Behind a waterjet's stator the flow must narrow from 150 mm to an 82 mm jet. The same piece carries the steering nozzle.

Datum is the stator's aft face. It has a register 158.1 mm in bore and 3 mm deep, and four M8 bolts on a 132 mm square. Two brackets clamp under the same bolts, with a foot under each, outside a circle of 164 mm.

The nozzle swings 22° each way on an upright axis, 135 mm aft. It turns on two M8 shoulder screws with 13 mm of thread, whose seats must be 112 mm apart and true, because they set its end play. The flange that runs on each seat is 20 mm across. The nozzle's mouth begins at the axis and is 124 mm in bore.

At 50 knots the jet leaves at about 31 m/s; the pressure then reaches about 4.5 bar and the side force on the nozzle 2 kN. Sea water; 50 a year.

A tapering shell with ears and pivot bosses would waste most of a solid billet, and 50 a year won't pay for a die. I have it investment cast in A356, machined at its joints and painted, except on those joints and the threads, which bond it to the stator's anode.

The shell is 4 mm thick where it runs straight and 3.8 mm on the cone; 4.5 bar at 150 mm gives 0.45 × 150 / (2 × 3.8 × cos 16.5°) = 9.3 MPa. It narrows over 115 mm, at 16.5° each side, then runs straight for 20 mm. It ends 147 mm aft, 12 mm inside the nozzle's mouth, so the jet enters cleanly.

The pressure pushes the cone aft with at most 5.6 kN, 1.4 kN on each bolt. The flange and its four ears are 12 mm thick. Behind them the shell measures 158 mm, inside the brackets' circle. The spigot ahead of them is 2.8 mm long, 0.2 mm less than the register is deep; at the full 3 mm it might bottom before the flange seats.

Each pivot stands on a rib 20 mm wide, cast 1 mm proud and milled to 56 mm from the axis. The M8 threads run through to the water, but the screws stop 2 mm short of the jet.

The model, in FreeCAD:

```python
"""Venturi. z runs aft along the shaft, y up and x to starboard; the stator's aft face lies at z = 165."""

import math
import FreeCAD as App
import Part
from FreeCAD import Vector

BORE = 150
PUMP_BOLTS = 132
SPIGOT = 2.8  # the stator's register is 3 deep, so the flange seats first
RING_D = 158
VENTURI_Z = 165
STATOR_D = 166
JET_D = 82
EAR_T = 12
STEER_Z = 300
PIVOT_Y = 56
PIVOT_STOCK, PIVOT_LAND = 1, 12  # the faces that set the nozzle's end play are milled out of this stock, so far from its pivot
SIDES = (-1, 1)  # port, starboard
Z_AXIS = Vector(0, 0, 1)


def lathe(*profile):
    """Revolves corners (r, z) about z."""
    points = [Vector(r, 0, z) for r, z in profile]
    return Part.Face(Part.makePolygon(points + points[:1])).revolve(Vector(0, 0, 0), Z_AXIS, 360)


PUMP_HOLES = [Vector(i * PUMP_BOLTS / 2, j * PUMP_BOLTS / 2, VENTURI_Z) for i in SIDES for j in SIDES]
VENTURI_INSIDE = [(BORE / 2, VENTURI_Z - SPIGOT), (BORE / 2, VENTURI_Z + EAR_T), (JET_D / 2, STEER_Z - 8), (JET_D / 2, STEER_Z + 12)]


def ear():
    """A lug of the flange around a pump bolt, along x."""
    x, r, z = PUMP_BOLTS / math.sqrt(2), 11, VENTURI_Z
    a, b, c, d = Vector(x - 20, r, z), Vector(x - 20, -r, z), Vector(x, -r, z), Vector(x, r, z)
    wire = Part.Wire([
        Part.makeLine(a, b),
        Part.makeLine(b, c),
        Part.Arc(c, Vector(x + r, 0, z), d).toShape(),
        Part.makeLine(d, a),
    ])
    return Part.Face(wire).extrude(Vector(0, 0, EAR_T))


def venturi_flange():
    disc = Part.makeCylinder(STATOR_D / 2, EAR_T, Vector(0, 0, VENTURI_Z))
    disc = disc.rotated(Vector(0, 0, 0), Z_AXIS, 45)  # the seam lies under an ear
    ears = [ear().rotated(Vector(0, 0, 0), Z_AXIS, 45 + 90 * i) for i in range(4)]
    return disc.multiFuse(ears).removeSplitter()


def pivot_bar():
    y = PIVOT_Y + PIVOT_STOCK
    top = STEER_Z + 10
    bar = Part.makeBox(20, 2 * y, top - 225, Vector(-10, -y, 225))
    corners = [e for e in bar.Edges if abs(e.CenterOfMass.z - top) < 0.01 and e.BoundBox.YLength > y]
    return bar.makeFillet(9, corners)


def venturi_body():
    (_, start), (_, shoulder), (r, throat), (_, end) = VENTURI_INSIDE
    body = lathe((0, start), (RING_D / 2, start), (RING_D / 2, shoulder), (r + 4, throat), (r + 4, end), (0, end))
    body = body.fuse(venturi_flange()).removeSplitter()
    body = body.fuse(pivot_bar()).removeSplitter()
    body = body.cut(lathe((0, start - 5), (BORE / 2, start - 5), *VENTURI_INSIDE[1:], (0, end)))

    def is_inside_corner(edge):
        first, last = edge.ParameterRange
        p = edge.valueAt((first + last) / 2)
        radius = math.hypot(p.x, p.y)
        # the flange's aft face against the cone
        if abs(p.z - shoulder) < 0.01 and abs(radius - RING_D / 2) < 0.01:
            return True
        # the ears against the rim of the flange
        if abs(p.z - VENTURI_Z - EAR_T / 2) < 0.01 and abs(radius - STATOR_D / 2) < 0.01:
            return True
        # the sides and top of the pivot bosses against the wall
        wall = r + 4 + max(0, throat - p.z) * (RING_D / 2 - r - 4) / (throat - shoulder)
        return (p.z > 225 and abs(radius - wall) < 0.01
                and abs(p.x) < 10.01 and abs(p.y) < PIVOT_Y + PIVOT_STOCK - 0.01)

    return body.makeFillet(1, [e for e in body.Edges if is_inside_corner(e)])


venturi = venturi_body()
for hole in PUMP_HOLES:
    venturi = venturi.cut(Part.makeCylinder(9 / 2, EAR_T, hole))
for side in SIDES:
    y = PIVOT_Y if side > 0 else -PIVOT_Y - PIVOT_STOCK
    venturi = venturi.cut(Part.makeBox(2 * PIVOT_LAND, PIVOT_STOCK, 2 * PIVOT_LAND, Vector(-PIVOT_LAND, y, STEER_Z - PIVOT_LAND)))
    venturi = venturi.cut(Part.makeCylinder(8 / 2, 20, Vector(0, side * PIVOT_Y, STEER_Z), Vector(0, -side, 0)))  # M8

result = venturi
Part.show(result)
```
